The neck of a small cardboard robot joins the turning servo below to the nodding servo above, and hides the head's wires. Heights are from its foot.

- Below: a round servo horn, 21.9 mm across and 3.7 mm high, is glued into the foot. Its screw is driven from above.
- From 29 to 35 mm the neck turns in a 25.5 mm bore.
- The nod axis is at 80 mm, running left to right. The servo's output points left and its ears rest 12.5 mm left of centre, with screw holes at 71.1 and 98.9 mm. The case is 22.3 x 11.8 mm, spans 73.9 to 96.1 mm and reaches 15.9 mm inward from the ears. Its lead leaves downward. It must go in after the wires.
- On the right, a 3 mm pin on the nod axis turns in the neck.
- Wires with plugs of 8.2 x 5.4 mm over their key ribs, 12.8 mm long, run down inside and leave at the back, below the bore.

Load: 1 N sideways, 253 mm up. Thirty a year.

Stock PVC pipe of 25 x 2 mm already has the round outside that the bore needs and a 21 mm channel for the wires. It is sawn to 103 mm; the rest is milling and drilling.

The foot is bored to 22.2 mm, 3.7 mm deep, to seat the horn, which leaves 1.4 mm of wall. A notch 12 mm wide and 18 mm high at the back leaves 14 mm open above the horn for the plugs.

The servo's bay is 22.8 mm high, begins 6.15 mm ahead of the axis and is open to the back, so the servo slides in last. It runs 4.8 mm past the servo's floor, and its 4.5 mm corners end just short of the case. A 5 mm relief below passes the lead.

The left wall remains above and below the bay and takes the two ear screws, in 1.6 mm holes. Beside the bay about half a ring is left. With a section modulus near 100 mm³, the side load gives about 2 MPa there. The pin turns in a 3.2 mm hole.

The part in FreeCAD (millimetres):

```python
"""Neck pipe."""

import FreeCAD as App
import Part
from FreeCAD import Vector

NECK_GAP = 16
SERVO_L, SERVO_W = 22.3, 11.8
SERVO_UP = 6.4
SERVO_NOSE = 6.15  # from the output's axis to the nearer end
SERVO_MID = SERVO_NOSE - SERVO_L / 2
EAR_PITCH = 27.8
COLLAR_H = 4
COLLAR_TOP = SERVO_UP + COLLAR_H
SPLINE_H = 3
SPLINE_TOP = COLLAR_TOP + SPLINE_H
SERVO_WINDOW = (SERVO_L + 0.5, SERVO_W + 0.5)
HORN_LOW, HORN_TOP = COLLAR_TOP + 0.5, SPLINE_TOP + 1.2
ROUND_HORN_D = 21.9
EAR_X = (SERVO_MID - EAR_PITCH / 2, SERVO_MID + EAR_PITCH / 2)
EAR_PILOT = 1.6
PIPE_D, PIPE_WALL = 25, 2
PIPE_SEAT_D, PIPE_SEAT_DEEP, PIPE_CHAMFER = ROUND_HORN_D + 0.3, HORN_TOP - HORN_LOW, 0.3  # takes the round horn
PIPE_DOWN = 40
NOD_UP = 24  # nod axis above the head's floor
NOD_Z = NECK_GAP + NOD_UP
PIPE_L = PIPE_DOWN + NOD_Z - EAR_X[0] + 4.1
BAY_Z = PIPE_DOWN + NOD_Z - SERVO_MID  # middle of the nod servo's bay, from the pipe's foot
BAY_END, BAY_R, BAY_RELIEF_TO, BAY_RELIEF = -8.2, 4.5, 5.5, 5  # the relief passes the servo's lead
WIRE_NOTCH_W, WIRE_NOTCH_H = 12, 18  # passes a lead's plug
NOD_PIN_HOLE = 3.2

pipe = Part.makeCylinder(PIPE_D / 2, PIPE_L)
pipe = pipe.cut(Part.makeCylinder(PIPE_D / 2 - PIPE_WALL, PIPE_L))
pipe = pipe.cut(Part.makeCylinder(PIPE_SEAT_D / 2, PIPE_SEAT_DEEP))
pipe = pipe.cut(Part.makeCone(PIPE_SEAT_D / 2 + PIPE_CHAMFER, PIPE_SEAT_D / 2 - PIPE_CHAMFER, 2 * PIPE_CHAMFER))

# the nod servo slides into its bay from behind, and is screwed to the wall by its ears
low, high = BAY_Z - SERVO_WINDOW[0] / 2, BAY_Z + SERVO_WINDOW[0] / 2
outline = [
    (PIPE_D, low),
    (PIPE_D, high),
    (BAY_END, high),
    (BAY_END, low - BAY_RELIEF),
    (BAY_RELIEF_TO, low - BAY_RELIEF),
    (BAY_RELIEF_TO, low),
]
points = [Vector(x, -SERVO_WINDOW[1] / 2, z) for x, z in outline]
bay = Part.Face(Part.makePolygon(points + points[:1])).extrude(Vector(0, PIPE_D, 0))
corners = [
    e for e in bay.Edges
    if e.BoundBox.YLength > 1 and e.CenterOfMass.x < PIPE_D / 2 and abs(e.CenterOfMass.z - low) > 1
]
pipe = pipe.cut(bay.makeFillet(BAY_R, corners))

for x in EAR_X:
    pipe = pipe.cut(Part.makeCylinder(
        EAR_PILOT / 2, 2 * PIPE_WALL, Vector(PIPE_D / 2, 0, PIPE_DOWN + NOD_Z - x), Vector(-1, 0, 0)))
pipe = pipe.cut(Part.makeCylinder(
    NOD_PIN_HOLE / 2, 2 * PIPE_WALL, Vector(-PIPE_D / 2, 0, PIPE_DOWN + NOD_Z), Vector(1, 0, 0)))  # the nod's pin turns here
pipe = pipe.cut(Part.makeBox(
    WIRE_NOTCH_W, PIPE_D, WIRE_NOTCH_H, Vector(-WIRE_NOTCH_W / 2, 0, 0)))  # lets the leads out

result = pipe.removeSplitter()
Part.show(result)
```
